The closing force of a mould clamp is set by the length of this link. Its datum is the axis of an 8 mm clevis pin, 7.95 mm in diameter, which the user draws out by hand. The pin also passes through a fork with a slot 14.5 mm wide, in which the link must swing. In line with the link, 14 mm from the pin's axis at the middle setting, is the face of a steel block tapped M10 x 1 to a depth of 17.5 mm. The user turns the link by half turns to move it up to 3 mm in or out; at least 10 mm of thread must stay engaged. Refitting the pin must lock the setting. The link carries 2.5 kN of thrust, outdoors. The block is fixed to one of the clamp's two handles, so squeezing them past centre also pushes the pin across the link, with up to 0.6 kN. One goes into each of 1,000 clamps a year.

Half-turn setting needs an eye that fits the fork either way up, so I make it symmetrical: an 18 mm ball with two flats, 14 mm apart. It is turned in one with the thread from C45 bar, then milled and cross-drilled, so there is no weld in the line of thrust.

The thread runs from 11 to 28 mm from the pin's axis, but the end chamfer takes the last 1 mm. That puts 13 mm of full thread in the block at the middle setting, 10 mm at the longest and 16 mm at the shortest. A screw that ended at 27 mm would miss the 10 mm by 1 mm at the longest setting. At the shortest setting the screw reaches 17 mm into the block, which is tapped to 17.5 mm. An 8.5 mm neck behind the ball lets the thread run out; it sees 2,500 / 57 = 44 MPa from the thrust and 600 x 11 / 60 = 110 MPa from bending, 154 MPa in all. The thread's 8.77 mm core sees more at the block's face, 17 mm from the pin at the longest setting: 2,500 / 60 + 600 x 17 / 66 = 196 MPa. Normalised C45 yields at 305 MPa or more, so both hold.

The eye is reamed to 8.03 mm. Zinc plating of 8 microns closes it to about 8.01 mm, which still lets the pin slide out by hand.

The model, in CadQuery:

```python
"""Eye screw. It sets the closing force by half turns; the knee pin through its eye, along x, then keeps it from turning."""

import cadquery as cq

PIVOT_D = 8
CHAMFER = 1
EYE_D = 18
EYE_T = 14
EYE_L = 28
EYE_THREAD = 10
EYE_NECK_D = 8.5
EYE_NECK_L = 11
EYE_HOLE = PIVOT_D + 0.03  # reamed oversize, so that the knee pin slides through after plating

thread = (
    cq.Workplane("XY", origin=(0, 0, EYE_NECK_L))
    .circle(EYE_THREAD / 2)
    .extrude(EYE_L - EYE_NECK_L)
    .faces(">Z")
    .edges()
    .chamfer(CHAMFER)
)
neck = cq.Workplane("XY").circle(EYE_NECK_D / 2).extrude(EYE_NECK_L)
hole = cq.Workplane("YZ").circle(EYE_HOLE / 2).extrude(EYE_D / 2, both=True)

screw = (
    thread.union(neck)
    .union(cq.Workplane("XY").sphere(EYE_D / 2))
    .intersect(cq.Workplane("XY").box(EYE_T, 2 * EYE_D, 3 * EYE_L))
    .cut(hole)
)

result = screw
```
